For a robot's hollow link arm, 1,500 a year, we need the seal under its round service cover at the shoulder end. The cover is a flat 3 mm aluminium disc, 160 mm across. It sits on a machined iron face round a 130 mm opening, through which a fitter reaches the joint's screws and the cables. Six M5 screws on a 146 mm circle, evenly spaced, hold it down. The arm swings through 250° in spray and grit, so water may stand on any side of the joint.

Water can collect at any point of the rim, so the seal must be an unbroken ring of even width. A flat ring needs no groove in the casting, which an O-ring would. It is die cut from 1 mm NBR sheet and squeezed to 0.8 mm.

The ring runs from the opening's 130 mm to the cover's 160 mm. That uses the full 15 mm of land and leaves the fitter's opening clear. The six holes are 5.5 mm. Inside them 5.2 mm of rubber remains towards the opening, and outside them 4.2 mm, so the seal passes on both sides of every screw. The screws stand about 73 mm apart, close enough for a 3 mm cover to press the rubber between them. The holes also hold the ring in place while the cover goes on, whichever way the arm hangs.

CAD program (CadQuery, mm):

```python
"""Lower link gasket."""

import cadquery as cq

GASKET_SHEET = 1
CLEAR = {3: 3.4, 4: 4.5, 5: 5.5, 6: 6.6, 8: 9, 10: 11, 12: 13.5, 16: 18}

LOWER_COVER = 160

result = (
    cq.Workplane("XY")
    .circle(LOWER_COVER / 2)
    .circle((LOWER_COVER - 30) / 2)
    .polarArray((LOWER_COVER - 14) / 2, 0, 360, 6)
    .circle(CLEAR[5] / 2)
    .extrude(GASKET_SHEET)
)
```
